The job: hold the upper ends of a folding propeller's two pivot bolts, so that the bolts aren't bent by the blades.

The bolts are M6 and stand 41 mm either side of the rotor's axis. Under each bolt head this part is clamped on a 10 mm steel sleeve, and a 20 mm spring washer pushes up against it round the sleeve. At 4400 rpm it takes half of each blade's 2.1 kN pull.

The propeller goes on to the motor as a finished unit. Its fixings are then dropped in from above, past this part: an M5 screw with a 9.5 mm head on the axis, and four M3 screws with 5.5 mm heads at 11 mm both along and across. Above it there is free air. It gets wet with spray. We need 2400 a year, and it spins, so keep it light.

Getting the screws past it decides the shape. A 10 mm hole in the middle passes the 9.5 mm head. The four small heads come within 8.25 mm of the centreline, so beside them the bar is only 13 mm wide and leaves about 1.7 mm. At the hole itself it swells to nearly 18 mm to win back the metal.

It is 4 mm 7075-T6 sheet, laser cut, tumbled and anodised. The weakest section is at the centre hole, where 7.9 mm of width is left: 1.05 kN over 32 mm² is 33 MPa from the pull, a small part of the alloy's strength.

The ends are 22 mm rounds, so the whole 20 mm spring washer has a flat to push on. Two slots, 20 x 4.5 mm, take out about 2 g and leave 34 mm² beside them, slightly more than at the hole.

The part in build123d (millimetres):

```python
"""Propeller bar."""

from build123d import *

BLADE_Y = 41
CLAMP_T = 4
CLAMP_R = 11
CUT = Mode.SUBTRACT


def outline(corners, inset=0):
    """A face through corners (x, y) or (x, y, radius), drawn in all round by inset."""
    corners = [(*c, 0)[:3] for c in corners]
    if sum(a[0] * b[1] - a[1] * b[0] for a, b in zip(corners, corners[1:] + corners[:1])) < 0:
        corners.reverse()
    spots = []
    for before, (x, y, radius), after in zip(corners[-1:] + corners, corners, corners[1:] + corners[:1]):
        here = Vector(x, y)
        u, v = (here - Vector(before[:2])).normalized(), (Vector(after[:2]) - here).normalized()
        inward = Vector(-u.Y - v.Y, u.X + v.X) / (1 + u.dot(v))
        spots.append((here + inward * inset, radius and (radius - inset if u.cross(v).Z > 0 else radius + inset)))
    face = Face(Wire.make_polygon([spot for spot, _ in spots]))
    for spot, radius in spots:
        if radius:
            face = face.fillet_2d(radius, [face.vertices().sort_by_distance(spot)[0]])
    return face


def mirrored(corners):
    return corners + [(-x, *rest) for x, *rest in corners[::-1]]


def clamp_plate(waist):
    with BuildSketch() as plate:
        add(outline(waist))
        with Locations((0, -BLADE_Y), (0, BLADE_Y)):
            Circle(CLAMP_R)
        fillet([v for v in plate.vertices() if 30 < abs(v.Y) < BLADE_Y - 1], 5)
        with Locations((0, -BLADE_Y), (0, BLADE_Y)):
            Circle(3.1, mode=CUT)
    return plate.sketch


with BuildPart() as part:
    with BuildSketch():
        add(clamp_plate(mirrored([(6.5, -BLADE_Y), (6.5, -8, 6), (9.5, 0, 8), (6.5, 8, 6), (6.5, BLADE_Y)])))
        Circle(5, mode=CUT)
        with Locations((0, -BLADE_Y / 2), (0, BLADE_Y / 2)):
            SlotOverall(20, 4.5, rotation=90, mode=CUT)
    extrude(amount=CLAMP_T)

result = part.part
```
